Through a small window the user reads whether a transfer switch stands at I, 0 or II. This indicator follows the selector, and also tells a microswitch when it is at 0.

Origin: a 2.8 mm pivot hole in a steel plate 2 mm thick; x right, heights from the plate's front.

- Eccentric: 16 mm disc, heights 0.1 to 2.8, on a shaft at x 14.5. Its centre is 2.6 mm off the shaft, toward +x at 0, and turns 90° each way, anticlockwise to II; the key can turn it 25° further. A 24 mm flange on the disc, heights 2.8 to 4, keeps the fork down.
- Window: x −44 to −38, y ±5; its rear rim is at height 11.5.
- Microswitch lever at x −35, y 0: to be pressed to −3.7 at 0, and free at I and II. The plate is open there.
- Lock bolt: 5 x 3 mm at x −28.5, always there. At 0 only, a tenon rises at x −23 to −19.1, 3 mm thick.
- A padlock slide stands at x −33.3 to −23.8, y −10.5 to 13.5, from height 3.1 forward. Its leg passes at x −32.7 to −29.3, y 6.2 to 8.6.
- 20,000 a year.

Bearing, fork, arm, sign and switch leg in one light piece call for moulding. PA6 runs well on the eccentric, and yellow shows in the window.

The piece is a lever on a 2.6 mm pin. Its fork, 16.2 mm wide, rides on the eccentric and tilts it by up to asin(2.6 / 14.5) = 10° each way. At the window, 41 mm out, that moves the sign by 7 mm.

The 2.5 mm arm cannot go straight there, because the bolt is in the way. It runs round below, in a bay open at the top, which also frees the passing leg. The bay reaches y −7.8, while the tilt brings it up to 5.5 mm nearer to a bolt of half-width 1.5, which leaves 0.8 mm. A step clears the tenon by 0.5 mm at its end and 1 mm below it at 0.

A riser lifts the sign to 0.1 mm behind the window's rim. The sign is 24 mm long; at I and II slivers of about 1 mm stay uncovered at two corners of the window.

A plain sign would show the same yellow at I, 0 and II. So it has three marks, 3 mm high and 7.3 mm apart: 0 in the middle, II above it and I below, because the sign drops at II. They are moulded 0.3 mm deep and pad-printed black in their floors: the switch lever can press the sign against the window's rim, which would rub ink off a flat face. Play of 0.1 mm each way at the pin and in the fork lets the sign stand 0.1 + 0.2 x 41 / 14.5 = 0.7 mm too high or low; the next mark then still stays just outside the window.

The leg reaches −3.7 and has ramps on both sides, so it slides onto the switch lever from either direction.

CAD program (build123d, mm):

```python
"""Flag. A lever about the origin: its fork rides on the eccentric, its arm passes below the lock bolt, its sign shows in the window.

The front of the steel plate, from which the brief counts heights, lies at Z 42.5.
"""

from build123d import *

THIN = 1.5
DRAFT = 0.5
GAP = 0.1
EDGE_R = 0.5
CORNER_R = 1
BOARD_T = 1.6
FUNNEL_Z = 54
POWER_Z = 29.7
POWER_TOP = POWER_Z + BOARD_T
CHEEK_Z = 40.5
FLAG_X = -14.5
FLAG_Z = 42.6
FLAG_T = 2.5
ECCENTRIC_D = 16
FLAG_PIVOT_D = 2.8
FLAG_RISER = -37.5
FLAG_TIP = 21
FLAG_TOP = FUNNEL_Z - GAP
FLAG_ARM_Y, FLAG_WAIST_X, FLAG_WAIST_Y, FLAG_FORK_X, FLAG_TINE, FLAG_WINDOW_Y, FLAG_PLATE_Y = (10.5, 12.5), (-12, -3), 4, (5, 9), 3, 7.8, 12
FLAG_END, FLAG_RISER_Y, FLAG_LEG_R, FLAG_LEG_Y, FLAG_RAMP = -44.5, 8, (34.4, 37.4), (0.3, 3.5), 3
MARK_X, MARK_W, MARK_H, MARK_STROKE, MARK_STEP, MARK_DEEP = -41, 2, 3, 0.6, 7.3, 0.3  # in the middle of the window
BOLT_X = -43
BOLT_W = 5
BOLT_T = 3
BOLT_TENON = (5.5, 9.4)
NOTCH_PLAY = 0.5
SWITCH_BELOW = 1.5
SWITCH_CHANGE = 7.2
SWITCH_STOP = 4.8
SWITCH_WORKED = (SWITCH_CHANGE + SWITCH_STOP) / 2
STRIKE_Z = POWER_TOP + SWITCH_BELOW + SWITCH_WORKED  # end of the leg, which presses the switch lever


def rect(x0, x1, y0, y1, r=0):
    with BuildSketch() as sketch:
        with Locations(((x0 + x1) / 2, (y0 + y1) / 2)):
            Rectangle(abs(x1 - x0), abs(y1 - y0))
        if r:
            fillet(sketch.vertices(), r)
    return sketch.sketch


def discs(d, *places):
    with BuildSketch() as sketch:
        with Locations(*(places or [(0, 0)])):
            Circle(d / 2)
    return sketch.sketch


def outline(*corners, r=0):
    anticlockwise = sum(a[0] * b[1] - a[1] * b[0] for a, b in zip(corners, corners[1:] + corners[:1])) > 0
    with BuildSketch() as sketch:
        Polygon(*(corners if anticlockwise else corners[::-1]), align=None)
        if r:
            fillet(sketch.vertices(), r)
    return sketch.sketch


def both_ways(*corners):
    """The corners of an upper half, followed by their mirror images below."""
    return (*corners, *[(x, -y) for x, y in corners[::-1]])


def prism(sketch, start, end, plane=Plane.XY, mode=Mode.ADD):
    """Straight extrusion between two offsets of a plane."""
    add(extrude(plane.offset(start) * sketch, end - start, dir=plane.z_dir, mode=Mode.PRIVATE), mode=mode)


def tapered(sketch, root, tip, draft=DRAFT, plane=Plane.XY, r=0, tip_r=0):
    """Drafted extrusion: the sketch's size at its root, narrower toward its tip; r rounds its corners, tip_r the rim of its tip."""
    body = extrude(sketch, abs(tip - root), taper=draft, mode=Mode.PRIVATE)
    if r:
        body = body.fillet(r, body.edges().group_by(Axis.Z)[1])
    if tip_r:
        body = body.fillet(tip_r, body.edges().group_by(Axis.Z)[-1])
    return plane.offset(root) * (body if tip > root else body.mirror(Plane.XY))


def pad(sketch, root, tip, draft=DRAFT, plane=Plane.XY, mode=Mode.ADD, **radii):
    add(tapered(sketch, root, tip, draft, plane, **radii), mode=mode)


def under_flag():
    return tapered(rect(FLAG_RISER - 15, FLAG_RISER, -15, 15), FLAG_Z, FLAG_TOP - THIN)


def marks():
    """0 in the middle of the sign, II above it and I below."""
    x, y, w = MARK_W / 2, MARK_H / 2, MARK_STROKE
    zero = rect(MARK_X - x, MARK_X + x, -y, y, 0.9) - rect(MARK_X - x + w, MARK_X + x - w, w - y, y - w, 0.3)
    strokes = (MARK_X - x, MARK_STEP), (MARK_X + x - w, MARK_STEP), (MARK_X - w / 2, -MARK_STEP)
    return [zero, *[rect(left, left + w, middle - y, middle + y) for left, middle in strokes]]


top, jaw, bolt, plate = FLAG_Z + FLAG_T, ECCENTRIC_D / 2 + GAP, BOLT_X - FLAG_X, FLAG_TOP
riser, (crotch, gullet), (near, far), (flat, wide), (wrist, elbow) = FLAG_RISER, FLAG_FORK_X, FLAG_LEG_R, FLAG_LEG_Y, FLAG_ARM_Y
throat, step, clear = bolt + BOLT_W / 2 + THIN, bolt + BOLT_TENON[1] + NOTCH_PLAY, -BOLT_T / 2 - 2 * NOTCH_PLAY
fork = (FLAG_WAIST_X[1], FLAG_WAIST_Y), (crotch, jaw + FLAG_TINE), (FLAG_TIP, jaw + FLAG_TINE), (FLAG_TIP, jaw), (gullet, jaw), (crotch, FLAG_WAIST_Y)
arm = (FLAG_WAIST_X[0], -FLAG_WAIST_Y), (throat, -elbow), (bolt - BOLT_W / 2, -elbow), (riser, -wrist), (riser, FLAG_RISER_Y)
bay = (-near, FLAG_RISER_Y), (-near, -FLAG_WINDOW_Y), (throat, -FLAG_WINDOW_Y), (throat, clear), (step, clear), (step, FLAG_WAIST_Y)
with BuildPart() as flag:
    prism(outline(*both_ways(*fork), *arm, *bay, r=EDGE_R), FLAG_Z, top)
    prism(discs(FLAG_PIVOT_D - 2 * GAP), CHEEK_Z + GAP, FLAG_Z)
    pad(rect(riser - 1, riser + THIN, -FLAG_RISER_Y, FLAG_RISER_Y - CORNER_R), top, plate)
    add(under_flag(), mode=Mode.SUBTRACT)
    prism(rect(FLAG_END, riser - GAP, -FLAG_PLATE_Y, FLAG_PLATE_Y, CORNER_R), plate - THIN, plate)
    for mark in marks():  # printed black in their floors, out of reach of the window's rim
        prism(mark, plate - MARK_DEEP, plate, mode=Mode.SUBTRACT)
    sole = STRIKE_Z  # the leg works the zero switch, with a ramp on each side
    prism(outline((-wide, FLAG_Z), (-wide, sole + FLAG_RAMP), (-flat, sole), (flat, sole), (wide, sole + FLAG_RAMP), (wide, FLAG_Z)), -far, -near, Plane.YZ)

result = flag.part
```
